Two small motors in a drone's camera mount have their leads in a round chamber behind them. Each chamber needs a lid, so 400 a year.

- The chamber is a nylon barrel, 30 mm outside and 26 mm inside, with a flat end.
- Leads and M2 screw heads lie inside. Leave them at least 5 mm of the depth, which is 7 mm in the shallower chamber.
- A neighbouring part passes close by when the mount turns, so nothing may stand more than 2 mm beyond the barrel's end.
- It keeps out rain and dust, and carries no load.
- Service staff must be able to take it off and put it back. There is no room for screws in the 2 mm wall.

With no load and no room for screws, a push-in lid bedded in silicone is enough. The silicone seals the joint, holds the lid against vibration and peels off for service.

At 400 small pieces a year I sinter them in PA12, many to a batch, and paint them.

The disc is 30 mm across, to match the barrel, and 1.5 mm thick, which keeps it inside the 2 mm limit. Its outer edge is rounded by 1.2 mm.

A ring underneath centres it. At 25.8 mm it has 0.1 mm of play all round in the 26 mm bore, enough for a sintered surface. It reaches 1.5 mm in, which leaves at least 5.5 mm for leads and screw heads, and is hollow, with a wall of 1.2 mm.

The model, in CadQuery:

```python
"""Motor cap."""

import cadquery as cq

CAP_T = 1.5
CAP_SPIGOT = 1.5
BARREL_D, BARREL_ROOM = 30, 26


def make_ring(bore, d, height):
    return cq.Workplane("XY").circle(d / 2).circle(bore / 2).extrude(height)


d = BARREL_D
room = BARREL_ROOM

cap = (
    cq.Workplane("XY")
    .circle(d / 2)
    .extrude(CAP_T)
    .faces(">Z")
    .edges()
    .fillet(CAP_T - 0.3)
    .union(make_ring(room - 2.6, room - 0.2, CAP_SPIGOT).translate((0, 0, -CAP_SPIGOT)))
)

result = cap
```
